A heavy crank is held on the end of a gearmotor's shaft by one central M12 screw, and this part carries the screw's clamping force to the crank. The crank has a 35 mm bore with a keyway that reaches 20.8 mm from the axis, and a flat outer face with a radius of 35 mm round the bore. The shaft ends 0.5 mm below that face and is tapped M12, 28 mm deep. The screw is 30 mm long with an 18 mm head. The shaft turns at 6 rpm in damp air. One is used in each machine, 20 a year.

A standard M12 washer is 24 mm across and would drop into the 35 mm bore, so this one is made. It is a plain disc, laser-cut from S235 and zinc-plated.

At 50 mm across it bears on a ring 7.5 mm wide round the bore. It also reaches 4 mm past the end of the keyway, so the key cannot creep out.

The disc is 6 mm thick, which leaves 23.5 mm of the screw in the shaft, nearly two diameters, and clear of the bottom of the thread. The screw is tightened to 40 N m, with thread locker, and not to the 80 N m that is usual for M12 in class 8.8. At 40 N m it pulls with about 17 kN. From the rim of its head to the edge of the bore is 8.5 mm, so the disc bends with 17,000 x 8.5 / pi = 46,000 N mm across its middle, where its section modulus is 36.5 x 6² / 6 = 219 mm³. That is 210 MPa, just under the 235 MPa of S235; 80 N m would give about 410 MPa and dish the disc for good. The lower force is enough, since the key carries the torque and the screw only keeps the crank from working along the shaft. If the screw is overtightened, the disc can dish by only 0.5 mm before it rests on the shaft's end. The hole is 13.5 mm, an easy fit for M12, since the screw does not have to centre anything.

The part in CadQuery (millimetres):

```python
"""End washer."""

import cadquery as cq

END_WASHER = (50, 6)
thick = END_WASHER[1]
diameter = 13.5

result = (
    cq.Workplane("XY")
    .circle(END_WASHER[0] / 2)
    .circle(diameter / 2)
    .extrude(thick)
)
```
